- Carries the live and neutral output terminals, 115 V and 15 A, beside a breaker on a steel bracket.
- Datum: the bracket's centre line, and the board's own middle the other way. The bracket's flat top ends at 53.5 mm. It has pilot holes for 4.2 × 13 mm tapping screws at 42 mm, 12 mm either side of middle.
- Two copper bars, 8 × 36 mm, lie at 66 and 87 mm. Each has three M4 threads at 12 mm pitch. M4 × 16 mm screws come up from below as studs; their heads are 8 mm across.
- The breaker ends at 32.5 mm and the earthed box wall stands at 111 mm.
- At least 8 mm of air from live metal to steel.
- Terminals are tightened to 2 N·m.
- Warm, dusty air. 500 a year.

The stud heads sit underneath, so the board has to carry them past the bracket's edge. It reaches from 35 to 97 mm, and the nearest live head starts at 62 mm, 8.5 mm clear of the steel. The two bars are 13 mm apart.

GPO-3 is a glass polyester laminate that resists tracking in dust. Flat sheet needs no mould, so the board is simply routed: 62 × 40 mm with 3 mm corners and eight 4.5 mm holes, all of one size.

At 5 mm thick it leaves 8 mm of the tapping screw for the bracket. An M4 × 16 stud passes the board and a 4.76 mm bar and still stands 6.2 mm proud for washer, lug and nut.

Tightening at 2 N·m tries to turn the board on its two screws. They are 24 mm apart, so each takes about 83 N.

The model, in CadQuery:

```python
"""Terminal board."""

import cadquery as cq

M4 = 4.5
STRAP_PITCH = 12
BOARD = (62, 40, 3)
BOARD_T = 5
BOARD_SCREWS = [(42, -12), (42, 12)]
LIVE_X = 66
NEUTRAL_X = 87
BOARD_HOLES = BOARD_SCREWS + [(x, n * STRAP_PITCH) for x in (LIVE_X, NEUTRAL_X) for n in (-1, 0, 1)]

width, height, corner_radius = BOARD

board = (
    cq.Workplane("XY", origin=(LIVE_X, 0, 0))
    .box(width, height, BOARD_T, centered=(True, True, False))
    .edges("|Z")
    .fillet(corner_radius)
    .faces(">Z")
    .workplane(origin=(0, 0, 0))
    .pushPoints(BOARD_HOLES)
    .hole(M4)
)

result = board
```
